Four loose metal blocks stand on this part and take their heat from it. Datum in mm: x and y from its centre, z down from its top.
- Blocks: 152 x 190 together, touching by weight alone; flat within 0.1 under each.
- A steel wall, 1.52 thick, stands round them on a centre line of 158.5 x 197.5. It ends at z = 1.1, on a sponge seal 3 thick, squeezed to 2.1. Its corners need 6 of room for welds.
- It hangs on M4 screws at (±60, ±109) from fixed pillars.
- A 300 W mat, 150 x 186, is bonded below.
- Also below: cut-out, M3 at (−34, 109) and (−10, 109); sensor, M3 at (0, −109); earth, M4 at (−74, 109).
- Spilt water must stay inside the wall.
- Load: 200 N on one block, plus 40 N of blocks. Temperature: 20 to 120 °C.
- Room: 190 x 250. Mass: under 0.8 kg.
- 1,500 a year.

Aluminium 6061-T6 spreads the mat's heat and machines flat. The plate measures 170 x 234 x 6 mm and weighs about 0.62 kg. With 200 N at a block's outer corner, one screw carries about 220 N. At the groove, 12 mm away, that bends the thinnest metal: taken over a 40 mm width, 2.64 N m / 52 mm³ = 51 MPa. So heat and the groove govern the thickness, not strength.

The groove for the wall's seal is 3.2 mm wide and deep. Its floor lies 2.1 mm below the wall's edge, which gives the required squeeze, and 2.8 mm of metal remains beneath. The corners open to 6.4 mm for the welds.

All screw holes lie outside the groove, so no hole can leak. The four hanging holes are 5 mm for M4. At 124 mm from the centre the plate moves 0.29 mm over 100 K, within the 0.5 mm of play.

The plate is faced, then grooved, drilled and tapped.

The model, in OpenSCAD:

```openscad
// Heated plate. The origin is the centre of its underside and z points up, so its top is at z = 6.

$fn = 96;

SHEET = 1.52;
WELL_W = 154;
WELL_L = 193;
SETBACK = 1.5;  // of the steel wall outside the roof's opening, WELL_W x WELL_L: a block's sharp edge clears the wall's bent corners
LINER_X = WELL_W / 2 + SETBACK;
LINER_Y = WELL_L / 2 + SETBACK;
PLATE_W = 170;
PLATE_L = 234;
PLATE_T = 6;
PLATE_R = 4;
GROOVE = 3.2;
CORNER_D = 6.4;
GROOVE_X = LINER_X + SHEET / 2;
GROOVE_Y = LINER_Y + SHEET / 2;
// outside the seal; the play takes the plate's growth and the pillars' scatter
MOUNT_X = 60;
MOUNT_Y = 109;
MOUNT_HOLE = 5;
// on the plate's dry margins, within 1 K of its middle
CUTOUT = [-22, MOUNT_Y];
CUTOUT_PITCH = 24;
SENSOR = [0, -MOUNT_Y];
PLATE_EARTH = [-74, MOUNT_Y];
PLATE_TAPS = [for (x = [-CUTOUT_PITCH / 2, CUTOUT_PITCH / 2]) [CUTOUT[0] + x, MOUNT_Y], SENSOR];
MOUNTS = [for (x = [-MOUNT_X, MOUNT_X], y = [-MOUNT_Y, MOUNT_Y]) [x, y]];
eps = 0.01;

// The plan of the plate's groove.
module groove() {
    difference() {
        square([2 * GROOVE_X + GROOVE, 2 * GROOVE_Y + GROOVE], center = true);
        square([2 * GROOVE_X - GROOVE, 2 * GROOVE_Y - GROOVE], center = true);
    }
    for (x = [-GROOVE_X, GROOVE_X], y = [-GROOVE_Y, GROOVE_Y])
        translate([x, y]) circle(d = CORNER_D);
}

module plate_plan() {
    difference() {
        offset(r = PLATE_R)
            square([PLATE_W - 2 * PLATE_R, PLATE_L - 2 * PLATE_R], center = true);
        for (p = MOUNTS)
            translate(p) circle(d = MOUNT_HOLE);
        for (p = PLATE_TAPS)
            translate(p) circle(d = 3);  // M3
        translate(PLATE_EARTH) circle(d = 4);  // M4
    }
}

difference() {
    linear_extrude(PLATE_T) plate_plan();
    translate([0, 0, PLATE_T - GROOVE])
        linear_extrude(GROOVE + eps) groove();
}
```
